- Drives a toothed belt from a small servo in a robot's forearm. Two in each arm, 1,000 a year.
- Belt: HTD 3M, 6 mm wide, with a 1:1 ratio to a 20-tooth pulley. Its centre runs 4.2 mm from the shaft's collar.
- Shaft: 6 mm, with a collar of 7.8 mm. From the collar a flat runs 5.6 mm to the shaft's end, 2.5 mm from the axis. The end has an M3 thread, for a button screw with a 9 × 0.8 washer, 2.45 mm high in all.
- Room: a cover lies 9.7 mm from the collar, and the screw must fit under it too.
- Peak torque 0.5 Nm, reversing, at about 5000 rpm.
- The other pulley keeps the belt from running off outward; this one must stop it toward the motor.
- Dry indoor air. It must come off for a belt or motor change.

Only 9.7 mm is free between collar and cover, so the pulley is 8.4 mm long and its end screw is sunk in a well, 10 mm across and 2.5 mm deep. The screw clamps the pulley to the collar.

The torque doesn't depend on that screw. A D-shaped bore fits the shaft's flat: 0.5 Nm at a lever of about 1.1 mm is 450 N, or 48 MPa on average over half the flat, 1.66 × 5.6 mm. Aluminium 6061-T6 bears that and adds little inertia at 5000 rpm. 

Twenty teeth on 18.3 mm match the other pulley. Between their roots and the well 2.9 mm of metal is left. One flange, 21.5 mm across and 0.8 mm thick, stands at the motor end; the open end lets the belt slip on. The blank is turned, the teeth are milled and the bore is broached.

The part in CadQuery (millimetres):

```python
"""Motor pulley."""

import math
import cadquery as cq

FINE = 0.03

PULLEY_TEETH = 20
SPINDLE = 6
SPINDLE_FLAT = 2.5
SLIP_BORE = SPINDLE + 0.03
PULLEY_D = 18.3
PULLEY_FLANGE = (21.5, 0.8)
PULLEY_L = 8.4
PULLEY_CHAMFER = 0.3
TOOTH_GAP = 1.2, 0.95, 0.3  # for HTD 3M belts, ISO 13050: depth, radius of the groove, radius of the tips
PULLEY_WELL = (10, 2.5)


def tooth_gap_centres():
    """The centres of a pulley's groove on +x, and of the tip radius on its +y side."""
    depth, groove, tip = TOOTH_GAP
    a, b = PULLEY_D / 2 - depth + groove, PULLEY_D / 2 - tip
    angle = math.acos((a * a + b * b - (groove + tip) ** 2) / (2 * a * b))
    return cq.Vector(a, 0), cq.Vector(b * math.cos(angle), b * math.sin(angle))


def tooth_gaps():
    """The gaps between the teeth, from the flange upward."""
    (_, groove, tip), (centre, corner) = TOOTH_GAP, tooth_gap_centres()
    flank = centre + (corner - centre).normalized() * groove
    crest = corner.normalized() * (PULLEY_D / 2)
    gap = (
        cq.Workplane("XY", origin=(0, 0, PULLEY_FLANGE[1]))
        .moveTo(1.1 * crest.x, -1.1 * crest.y)
        .lineTo(crest.x, -crest.y)
        .radiusArc((flank.x, -flank.y), -tip)
        .threePointArc((centre.x - groove, 0), (flank.x, flank.y))
        .radiusArc((crest.x, crest.y), -tip)
        .lineTo(1.1 * crest.x, 1.1 * crest.y)
        .close()
        .extrude(PULLEY_L)
        .val()
    )
    return cq.Workplane("XY").polarArray(0, 0, 360, PULLEY_TEETH).eachpoint(lambda loc: gap.moved(loc))


def spindle_bore():
    """The bore for the spindle, with its flat on +x."""
    r, flat = SLIP_BORE / 2, SPINDLE_FLAT + FINE / 2
    y = math.sqrt(r**2 - flat**2)
    return cq.Workplane("XY").moveTo(flat, y).threePointArc((-r, 0), (flat, -y)).close().extrude(PULLEY_L)


def make_motor_pulley():
    """Flanged on one side, with a well for the screw's head on the other."""
    return (
        cq.Workplane("XY")
        .circle(PULLEY_FLANGE[0] / 2)
        .extrude(PULLEY_FLANGE[1])
        .faces(">Z")
        .workplane()
        .circle(PULLEY_D / 2)
        .extrude(PULLEY_L - PULLEY_FLANGE[1])
        .faces(">Z")
        .edges()
        .chamfer(PULLEY_CHAMFER)
        .cut(tooth_gaps())
        .cut(spindle_bore())
        .cut(
            cq.Workplane("XY", origin=(0, 0, PULLEY_L - PULLEY_WELL[1]))
            .circle(PULLEY_WELL[0] / 2)
            .extrude(PULLEY_WELL[1])
        )
    )


result = make_motor_pulley()
```
